One radiating loop of a quadcopter's 5.8 GHz video aerial is wanted; three stand 120 degrees apart round a thin cable, so the need is 6,000 a year. Heights are from the underside of the lower of two brass hubs, both 4.8 mm across. The loop starts in a radial 0.85 mm hole in the lower hub at height 2.2, where the cable is 2.5 mm across. It ends in a like hole in the upper hub at height 7.6, turned 93 degrees clockwise from the first as seen from above. Both ends are soldered. The length between the hubs should be one wavelength. The picture has to hold while the craft rolls and turns, and the loop should survive a knock by bending rather than breaking.

One wavelength at 5.8 GHz is 300/5.8, or about 51.7 mm, and the loop has 51.6 mm of wire between the hubs. Copper conducts and solders well, and it can be bent back after a crash. The wire is 0.8 mm, an easy fit in the 0.85 mm holes.

It leaves the lower hub level and runs out to 15 mm from the axis. There it turns upward, sweeps round in an arc of 11 mm radius to a point about 17 mm high, and drops back to the upper hub. Because start and finish are 93 degrees apart, the loop leans round the axis. Three such loops send a twisted wave to every side, so a rolling craft doesn't fade out as it would with one straight wire.

The three tight bends share a 1.3 mm radius, so a bender needs only two radii in all. The ends stop 1.35 and 0.9 mm from the axis, inside the hub walls.

CAD program (CadQuery, mm):

```python
"""Antenna lobe."""

from math import cos, radians, sin, tan
import cadquery as cq

COAX_D = 2.5
HUB_D = 4.8
LOBE_WIRE = 0.8
LOBE_LOW_Z = 2.2
LOBE_HIGH_Z = 7.6
LOBE_R, LOBE_TIP_R, LOBE_TIP_Z, LOBE_TWIST, LOBE_BOW, LOBE_ARC_R, LOBE_BEND_R = 15, 10, 17, -93, 10, 11, 1.3  # 51.6 of wire between the hubs: one wavelength at 5.8 GHz


def polar(r, angle, z=0):
    return cq.Vector(r * cos(radians(angle)), r * sin(radians(angle)), z)


def lobe_corners():
    """The wire's corners and their bend radii, from the lower hub round to the upper one."""
    low, tip = polar(LOBE_R, 0, LOBE_LOW_Z), polar(LOBE_TIP_R, LOBE_TWIST, LOBE_TIP_Z)
    middle, chord = (low + tip) / 2, (tip - low).normalized()
    out = middle - cq.Vector(0, 0, LOBE_LOW_Z)
    bow = middle + (out - chord * out.dot(chord)).normalized() * LOBE_BOW
    points = [polar(COAX_D / 2 + 0.1, 0, LOBE_LOW_Z), low, bow, tip, polar(HUB_D / 2 + 1.6, LOBE_TWIST, LOBE_HIGH_Z), polar(0.9, LOBE_TWIST, LOBE_HIGH_Z)]
    return points, [LOBE_BEND_R, LOBE_ARC_R, LOBE_BEND_R, LOBE_BEND_R]


def bent(points, radii):
    """Straights and arcs through corners in space."""
    edges = []
    here = points[0]
    for before, corner, after, r in zip(points, points[1:], points[2:], radii):
        come, go = (corner - before).normalized(), (after - corner).normalized()
        reach = r * tan(come.getAngle(go) / 2)
        start, end = corner - come * reach, corner + go * reach
        edges.append(cq.Edge.makeLine(here, start))
        edges.append(cq.Edge.makeTangentArc(start, come, end))
        here = end
    edges.append(cq.Edge.makeLine(here, points[-1]))
    return cq.Wire.assembleEdges(edges)


points, radii = lobe_corners()
path = bent(points, radii)
lobe = (
    cq.Workplane("YZ", origin=points[0].toTuple())
    .circle(LOBE_WIRE / 2)
    .sweep(cq.Workplane(obj=path), transition="transformed")
)

result = lobe
```
